- The lower leg of a 2.1 kg robot that stands and taps its feet; one shape should serve both legs.
- Datum: knee axis, along x, at the leg's middle; y front, z up, in mm. The ankle axis is parallel, at z −68.
- At each axis a servo lies between the part's sides. On the outer side its horn's face is at 26 from the middle: collar 7.9, four M2 threads on a 14 mm circle. On the inner side a flanged bearing, 8 mm across, takes its pivot.
- Knee, 0 to 120°: the servo's short end, with its mounting, sweeps a radius of 15.7 past the front; its long end, 33.6 with its screw heads, swings down behind. The thigh's two sides also lie 26 to 27.5 from the middle: they stay 13 from the axis, and at 120° they come down behind, to y −12.6.
- Ankle, ±60°: the same, with 15.2 in front and the long end behind. Under this servo the foot's fork stands out further; with the toes 60° up it rises in front to z −57.
- Loads: 1.47 N m at either axis; 22 N when one leg bears all the weight, payload included.
- 400 a year.

Both servos swing their long ends through the rear, so the shin is a channel open to the back. It is laser cut from 1.5 mm aluminium 5052 and bent twice.

The web joins the two cheeks in front, with its inner face at y 17.5. That lies outside the sweep of both servos. It runs only from z −13 to −47, and the cheeks flare forward to meet it. Six slots, 11 × 3 mm, pierce it.

The cheeks stand 52 mm apart and end in noses of 11 mm radius round each axis. Every nose has the same pattern: an 8.02 mm hole, reamed after bending, and four 2.4 mm holes. It takes either a horn's collar or a bearing, so one shape fits left and right. At stall each horn screw carries 1.47 / 0.007 / 4 = 52 N, which presses on the sheet with 52 / (2 × 1.5) = 17 MPa.

The part in build123d (millimetres):

```python
"""Shin. Channel with a slotted web; the knee axis runs along x through the origin."""

import math
from build123d import *

T = 1.5
M2_CLEAR = 2.4
SERVO_H = 40
HORN_TOP = 6
HORN_PCD = 14
BEARING_SEAT = 8.02  # reamed: the bearing slips in by hand, and its flange and the pivot screw keep it there
LEAD_IN = 0.3  # chamfer at the mouth of each bearing seat
FORK_IN = SERVO_H / 2 + HORN_TOP  # half the span between the cheeks
FORK_OUT = FORK_IN + T
NOSE_R = 11
SHIN = 68
SHIN_WEB_Y, SHIN_WEB = 17.5, (-13, -47)
SHIN_SLOT, SHIN_SLOT_PITCH, SHIN_SLOT_Z, SHIN_SLOT_ROWS = (11, 3), (19, 8), -29, 3
X = Vector(1, 0, 0)
Y = Vector(0, 1, 0)
HORN_HOLES = [(HORN_PCD / 2 * a, HORN_PCD / 2 * b) for a, b in ((1, 0), (0, 1), (-1, 0), (0, -1))]


def at_x(x):
    """Sketch plane with coordinates (y, z)."""
    return Plane.YZ.offset(x)


def at_y(y):
    """Sketch plane with coordinates (x, z)."""
    return Plane.XZ.offset(-y)


def outline(*corners):
    """A face through corners (u, v), or (u, v, radius) where it is rounded."""
    with BuildSketch() as face:
        Polygon(*[c[:2] for c in corners], align=None)
        for c in corners:
            if len(c) > 2:
                fillet(face.vertices().sort_by_distance((c[0], c[1], 0))[0], c[2])
    return face.sketch


def panel(u0, u1, v0, v1, r0=0, r1=0):
    """A rectangle; r0 rounds the corners at v0, r1 those at v1."""
    return outline(*[c if c[2] else c[:2] for c in ((u0, v0, r0), (u1, v0, r0), (u1, v1, r1), (u0, v1, r1))])


def holes(d, places):
    with BuildSketch() as faces:
        with Locations(*places):
            Circle(d / 2)
    return faces.sketch


def horn_pattern(u=0, v=0, centre=BEARING_SEAT):
    """Seat for the bearing or for the collar of a 25T disc horn, and that horn's four holes."""
    return holes(centre, [(u, v)]) + holes(M2_CLEAR, [(u + a, v + b) for a, b in HORN_HOLES])


def bend(corner, leg_a, leg_b, length, t=T):
    """Adds a right-angled bend. corner is the middle of the line where the inner faces would meet, and the legs leave it."""
    with BuildSketch(Plane(corner, x_dir=leg_a, z_dir=leg_a.cross(leg_b))) as quarter:
        with Locations((t, t)):
            Circle(2 * t)
            Circle(t, mode=Mode.SUBTRACT)
        Rectangle(2 * t, 2 * t, mode=Mode.INTERSECT)
    extrude(quarter.sketch, amount=length / 2, both=True)


def chamfer_seats(part, across):
    """Lead-in of the bearing seats, on the outside of the cheeks."""
    rims = part.edges().filter_by(GeomType.CIRCLE).filter_by(lambda e: math.isclose(2 * e.radius, BEARING_SEAT))
    chamfer(rims.filter_by(lambda e: math.isclose(abs(e.arc_center.dot(across)), FORK_OUT)), LEAD_IN)


top, low = SHIN_WEB
edge = SHIN_WEB_Y - T
flare = edge - NOSE_R
with BuildPart() as part:
    with BuildSketch(at_y(SHIN_WEB_Y)):
        add(panel(T - FORK_IN, FORK_IN - T, low, top))
        with Locations((0, SHIN_SLOT_Z)):
            with GridLocations(*SHIN_SLOT_PITCH, 2, SHIN_SLOT_ROWS):
                SlotOverall(*SHIN_SLOT, mode=Mode.SUBTRACT)
    extrude(amount=T, dir=Y)
    for s in (1, -1):
        bend((s * FORK_IN, SHIN_WEB_Y, (top + low) / 2), -s * X, -Y, top - low)
        with BuildSketch(at_x(s * FORK_IN)):
            add(outline((NOSE_R, 0), (-NOSE_R, 0), (-NOSE_R, -SHIN), (NOSE_R, -SHIN), (NOSE_R, low - flare, 2), (edge, low), (edge, top), (NOSE_R, top + 2 * flare, 4)))
            add(holes(2 * NOSE_R, [(0, 0), (0, -SHIN)]))
            add(horn_pattern() + horn_pattern(0, -SHIN), mode=Mode.SUBTRACT)
        extrude(amount=T, dir=s * X)
    chamfer_seats(part, X)

result = part.part
```
